Needed: a centre cap that shows the setting of a pipette's dial and keeps a loose scale plate in place. It turns with the dial, 107° either way from the front. Lifting the plate by its tab must pop the cap off without tools, and it must go back on by hand.

All sizes are in mm from the dial's axis and the top of its hub, on which the cap sits.

- Hub: 12.2 across, with a socket 9.6 across and 2.8 deep. A 2.1 wide slot in its wall points to the front.
- Dial deck: two windows, left and right, each 3.4 wide and reaching from 6.2 to 7.95 out. The deck's underside is 7.3 down, with free space below it to radius 8.8.
- Scale plate: top face 0.4 down, eye radius 8.8, ticks from 13 outward.
- Tower: at the cap's height its wall comes to radius 10.75 over the rear 112°.

We make 5,000 pipettes a year, one cap in each. They are wiped with water or alcohol.

Two hooks hold the cap, because it must come off by a lift from below and go on again without tools. It is moulded in ABS, which is springy enough for them; two slides free the barbs.

Each hook is 1.05 mm thick, and its barb reaches 0.4 mm past the window's edge. Over the 7.7 mm down to the barb that strains it by 1.5 x 1.05 x 0.4 / 7.7² = 1 %. The barb slopes on both sides. Its upper slope stands at 48° to the pull, so a lift bends the hook inward; a square barb would lock.

The disc is 20 mm across. That overlaps the plate's 17.6 mm eye, so the cap keeps the plate down and the rising plate pushes it off. It also turns 0.75 mm clear of the tower.

A 9.44 mm spigot centres the cap. A 2 mm key on the pointer's side lets it go on one way only, so the pointer always agrees with the dial. The pointer ends at radius 11.5, short of the ticks.

The model, in OpenSCAD:

```openscad
// Cap.

$fn = 96;

WALL = 2;
DIAL_Z = 141.6;
DIAL_H = 14.8;
HUB_R = 6.2;
HUB_BORE = 9.6;
CAP_Z = 161.7;
CAP_R = 10;
CAP_T = 2.4;
KEY_W = 2;
SPIGOT_H = 2.7;
HOOK_R = 7.9;
HOOK_W = 3;
HOOK_T = 1.05;
BARB = 0.45;
HOOK_L = CAP_Z - DIAL_Z - DIAL_H + WALL;
eps = 0.01;

// A centred rectangle extruded with draft: it narrows on its way.
module drafted(size, amount, angle) {
    taper = 2 * amount * tan(angle);
    linear_extrude(amount, scale = [1 - taper / size.x, 1 - taper / size.y])
        square(size, center = true);
}

module disc(r, h, fillet) {
    rotate_extrude()
        polygon(concat(
            [[0, 0], [r, 0]],
            [for (a = [0:7.5:90]) [r - fillet + fillet * cos(a), h - fillet + fillet * sin(a)]],
            [[0, h]]
        ));
}

module grip() {
    difference() {
        disc(CAP_R, CAP_T, 0.6);
        for (i = [0:4])
            rotate(240 + 60 * i)
                translate([CAP_R + 0.9, 0, -eps])
                    cylinder(r = 1.2, h = CAP_T + 2 * eps);
    }
}

module pointer() {
    linear_extrude(1)
        polygon([[0.5 - CAP_R, -1.2], [0.5 - CAP_R, 1.2], [-CAP_R - 1.5, 0.3], [-CAP_R - 1.5, -0.3]]);
}

// spigot and key
module spigot() {
    translate([0, 0, -SPIGOT_H])
        linear_extrude(SPIGOT_H + eps)
            difference() {
                union() {
                    circle(HUB_BORE / 2 - 0.08);
                    translate([-HUB_R, -KEY_W / 2])
                        square([HUB_R, KEY_W]);
                }
                circle(HUB_BORE / 2 - 1.2);
            }
}

// the barb slopes both ways, so lifting the scale plate's tab pops the cap off
module hook() {
    translate([0, HOOK_R - HOOK_T / 2, eps])
        mirror([0, 0, 1])
            drafted([HOOK_W, HOOK_T], HOOK_L + 2 + eps, 0.5);
    rotate([90, 0, 90])
        linear_extrude(HOOK_W - 0.2, center = true)
            polygon([
                [HOOK_R - 0.5, -HOOK_L], [HOOK_R - 0.5, -HOOK_L - 2], [HOOK_R - 0.2, -HOOK_L - 2],
                [HOOK_R + BARB, -HOOK_L - 0.8], [HOOK_R + BARB, -HOOK_L - 0.4], [HOOK_R, -HOOK_L]
            ]);
}

union() {
    grip();
    pointer();
    spigot();
    hook();
    mirror([0, 1, 0]) hook();
}
```
